On a hand-worn robot controller, each finger turns a rocker. This part carries that rocker's pivot above a flat deck. Datum: the pivot axis; forward is toward the fingertips.

- Pivot: an M3 screw enters from the rocker's side and reaches 4.1 mm past this part's face. It clamps a spacer's round foot, 10 mm across, to that face, which spreads the pivot's moment. The rocker turns 1 mm outside the face, or 0.7 mm if its own sheet is 4.3 mm thick.
- Deck: 4 mm sheet, its top 11 mm below the axis. It has two slots 3.8 mm long and 4.5 mm wide, 11 mm apart along the forward direction, with a 2.7 mm hole midway. All are centred below the axis. Nothing may stand out under the slots; the sheet may be as thin as 3.7 mm.
- Load when a finger clenches: 43 N forward, 3 mm outside the face, and 30 N down, 2 mm behind it.
- Room: a rod end passes 8 mm above the axis. Above the deck, stay within 16 mm of the axis.
- Mass: 2 g at most.
- Must come off with a screwdriver.
- 5,000 a year, with no money for tools.

With no tool budget, the part is a flat profile, laser-cut from 4 mm acrylic that suits the 4.5 mm slots. It weighs about 1.2 g; the same shape in aluminium would weigh 2.8 g and miss the limit.

The clench tips it forward with 43 x 11 = 473 N mm. The foot is 19 mm wide, so an M2.5 screw clamping with 100 N, plus the 30 N pull, resists 130 x 9.5 = 1,235 N mm. Two tabs, 3.5 mm wide, stop it from twisting. They are 3.6 mm long, so they stay inside even a 3.7 mm deck.

The screw comes up from below into a square nut, trapped in a cross-shaped slot 2.8 mm above the foot. A thread in the sheet's edge would split it. The nut's ledges run out into round reliefs, because a sharp corner under the nut's pull would start a crack.

The nut is 5 mm wide, so it stands 0.5 mm out of each face, or 0.65 mm in 3.7 mm sheet. Play in the deck's slots and hole can add 0.5 mm on one side, and then it could rub on the rocker. So push the part toward the rocker while tightening the screw: its face then lies 2.25 mm from the slots' middle and the nut's side at most 2.6 mm, which leaves 0.35 mm standing out, clear of even the thickest rocker.

The pivot hole is tapped M3 through the full thickness. The rounded top ends 5.5 mm above the axis, clear of the rod end.

The model, in build123d:

```python
"""Upright."""

from build123d import *

SHEET = 4                       # all acrylic pieces: cast sheet, bought sorted to 3.7 to 4.3
PIVOT_D = 3
PIVOT_H = 11
UPRIGHT_OUTLINE = [(-9.5, -PIVOT_H, 0), (-9.5, 5.5, 8), (5.5, 5.5, 7), (9.5, -PIVOT_H, 0)]
TAB_W = 3.5
TAB_L = 3.6
TAB_PITCH = 11
UPRIGHT_SCREW_HOLE = 2.7
SQUARE_NUT, NUT_PLAY, NUT_SLOT_H, NUT_RELIEF_R, SCREW_SLOT_H = (5, 5, 1.6), 0.2, 2.8, 0.5, 6.4


def rounded_outline(corners):
    """A polygon of (x, y, radius) with each corner rounded."""
    with BuildSketch() as outline:
        Polygon(*[c[:2] for c in corners], align=None)
        for x, y, radius in corners:
            if radius:
                fillet(outline.vertices().sort_by_distance((x, y, 0))[0], radius)
    face = outline.face()
    return face if face.normal_at().Z > 0 else -face


pocket_w, pocket_h = SQUARE_NUT[0] + NUT_PLAY, SQUARE_NUT[2] + NUT_PLAY
with BuildPart() as upright:
    with BuildSketch():
        add(rounded_outline(UPRIGHT_OUTLINE))
        with Locations((0, -PIVOT_H - TAB_L)), GridLocations(TAB_PITCH, 0, 2, 1):
            add(rounded_outline([(-TAB_W / 2, 0, 0.8), (TAB_W / 2, 0, 0.8), (TAB_W / 2, TAB_L, 0), (-TAB_W / 2, TAB_L, 0)]))
        with Locations((0, -PIVOT_H)):  # cross slot for the screw and its trapped nut, whose ledges run out into round reliefs
            RectangleRounded(UPRIGHT_SCREW_HOLE, 2 * SCREW_SLOT_H, 0.8, mode=Mode.SUBTRACT)
            with Locations((0, NUT_SLOT_H)):
                Rectangle(pocket_w, pocket_h, align=(Align.CENTER, Align.MIN), mode=Mode.SUBTRACT)
                with Locations((0, NUT_RELIEF_R)), GridLocations(pocket_w, 0, 2, 1):
                    Circle(NUT_RELIEF_R, mode=Mode.SUBTRACT)
    extrude(amount=SHEET)
    Hole(PIVOT_D / 2)  # tapped

result = upright.part
```
